The core and coils of a potted 45 kVA transformer are lowered through the open front of a steel case that lies on its back. We need a skid under each end of the core. It guides the core along the case floor and holds it at the right height.

Sizes are in mm, from the floor's inner face and the back wall's inner face. The undersides of the yoke and its two clamps are level, 18 above the floor. The clamps reach from 10 to 262 from the back wall. The skids stand 202 either side of the middle, over the case's feet, which support the floor from 18 to 428.

Once the unit is upright, count on no help from the resin: half of 354 kg, or 1740 N, on each skid. The clamps are earthed at one point elsewhere, so the skid must not conduct. Epoxy then buries it. 600 a year.

The skid has to fill an 18 gap, slide in without catching, carry 1740 N and insulate the clamps from the case. A flat bar of glass-polyester laminate, routed from 10 sheet, does all four.

It is 252 long, the full reach of both clamps, so yoke and clamps all rest on it. It stands on edge, 18 high.

The two lower corners are bevelled 12 x 12. The leading one lifts the skid over the edge of the case mouth, and with both cut the piece can be fitted either way round. The flat left underneath is 228 long and runs from 22 to 250 from the back wall, so all of it lies over the case's foot. Pressure there is 1740/(228 x 10) = 0.8 MPa, which is very little for this laminate.

The part in OpenSCAD (millimetres):

```openscad
// Yoke block. A skid under an outer leg and both clamps; it guides the core into the case, and carries its weight until the resin does.
// The origin is the block's middle, 136 from the back wall and 9 above the floor; x runs along the floor, y points up, z goes through the thickness.

$fn = 96;

SHEET = 2;
CASE_H = 450;
FOOT_H = 80;
FLOOR_Z = FOOT_H + SHEET;
MID_Z = FOOT_H + CASE_H / 2;
LEG_W = 85;
STACK = 150;
WINDOW_H = 240;
CORE_H = WINDOW_H + 2 * LEG_W;
ANGLE_TOE = 50;
LINER_T = 1;
SPACER_T = 10;
HEEL_X = STACK / 2 + LINER_T;  // of a yoke clamp, from the core's middle
LOWER_CLAMP_Z = MID_Z - CORE_H / 2;
YOKE_BLOCK_L = 2 * (HEEL_X + ANGLE_TOE);
YOKE_BLOCK_H = LOWER_CLAMP_Z - FLOOR_Z;
YOKE_BLOCK_NOSE = 12;

module block() {
    x = YOKE_BLOCK_L / 2;
    y = YOKE_BLOCK_H / 2;
    linear_extrude(height = SPACER_T, center = true)
        polygon([
            [-x + YOKE_BLOCK_NOSE, -y],
            [x - YOKE_BLOCK_NOSE, -y],
            [x, -y + YOKE_BLOCK_NOSE],
            [x, y],
            [-x, y],
            [-x, -y + YOKE_BLOCK_NOSE]
        ]);
}

block();
```
